Design the mount for a 0.5 kg safety laser scanner in the nose of an indoor patrol robot. It stands on a cross tube of the steel frame, 31.75 mm wide with a flat top, and must hold its aim when the body shell is taken off. The datum is the top of the tube at its centre line. The scanner's flat back is 80 mm wide, lies just ahead of the tube and tips 4° forward from upright, so that the beam falls gently to the floor. Its two M5 threads are 50 mm apart, 25 mm above the tube's top and about 20 mm ahead of its centre. One degree of error moves the beam 22 mm at the end of its field. Allow for 5 g over door sills. We need 100 a year.

Aim matters more than strength here, so the bracket is short, wide and part of the frame. It is an angle in 3.04 mm mild steel, laser cut, bent once and welded to the tube.

The foot lies on the tube. The upright rises 38 mm and leans 4° forward, so the bend itself sets the beam's dip and the scanner needs no wedges. Both legs are 80 mm wide, as wide as the scanner's back, which keeps the upright from twisting.

At 5 g the scanner pulls with 25 N. Acting 40 mm out, that is 1 N m on a section of 123 mm³, or 8 MPa.

Two 5.5 mm holes take the M5 screws from behind. They lie well above the 4 mm bend radius, where the sheet is flat.

CAD program (CadQuery, mm):

```python
"""Scanner bracket. X forward, Z up, origin on the floor under the robot's drive axle: the top of the tube at its centre line is at x = 415, z = 184.79."""

import math
import cadquery as cq

PLATE = 3.04
TUBE = 31.75
CLEAR = {3: 3.4, 4: 4.5, 5: 5.5, 6: 6.6, 8: 9}  # clearance holes by thread
SCANNER_X = 478
SCANNER_Z = 253
SCANNER_DIP = 4
SCANNER_W = 80
SCANNER_BASE = (-77, -33)
SCANNER_SCREWS = (25, -46)
DECK_Z = 150  # underside
DECK_TOP = DECK_Z + PLATE
FRAME_TOP = DECK_TOP + TUBE
CROSS_X = (-445, 415)
SIDES = (-1, 1)  # right, left

SCAN = cq.Location((SCANNER_X, 0, SCANNER_Z), (0, 1, 0), SCANNER_DIP)
SCANNER_HOLES = [(0, side * SCANNER_SCREWS[0]) for side in SIDES]


def make_scanner_bracket():
    """Stands on the front cross tube, so that the scanner keeps its aim when the shell comes off."""
    lean = math.tan(math.radians(SCANNER_DIP))
    front = (SCAN * cq.Location((-SCANNER_W / 2, 0, SCANNER_BASE[1]))).toTuple()[0]
    back = (SCAN * cq.Location((-SCANNER_W / 2 - PLATE, 0, SCANNER_BASE[1]))).toTuple()[0]
    knee = front[0] - (front[2] - FRAME_TOP) * lean
    inner_knee = back[0] - (back[2] - FRAME_TOP - PLATE) * lean

    bracket = (
        cq.Workplane("XZ")
        .polyline([
            (CROSS_X[1] - 8, FRAME_TOP),
            (knee, FRAME_TOP),
            (front[0], front[2]),
            (back[0], back[2]),
            (inner_knee, FRAME_TOP + PLATE),
            (CROSS_X[1] - 8, FRAME_TOP + PLATE),
        ])
        .close()
        .extrude(SCANNER_W / 2, both=True)
        .edges(cq.selectors.NearestToPointSelector((inner_knee, 0, FRAME_TOP + PLATE)))
        .fillet(4)
        .edges(cq.selectors.NearestToPointSelector((knee, 0, FRAME_TOP)))
        .fillet(4 + PLATE)
    )

    screw_face = SCAN * cq.Location((-SCANNER_W / 2, 0, SCANNER_SCREWS[1]), (0, 1, 0), -90)
    screws = (
        cq.Workplane(cq.Plane(screw_face))
        .pushPoints(SCANNER_HOLES)
        .circle(CLEAR[5] / 2)
        .extrude(8, both=True)
    )
    return bracket.cut(screws)


result = make_scanner_bracket()
```
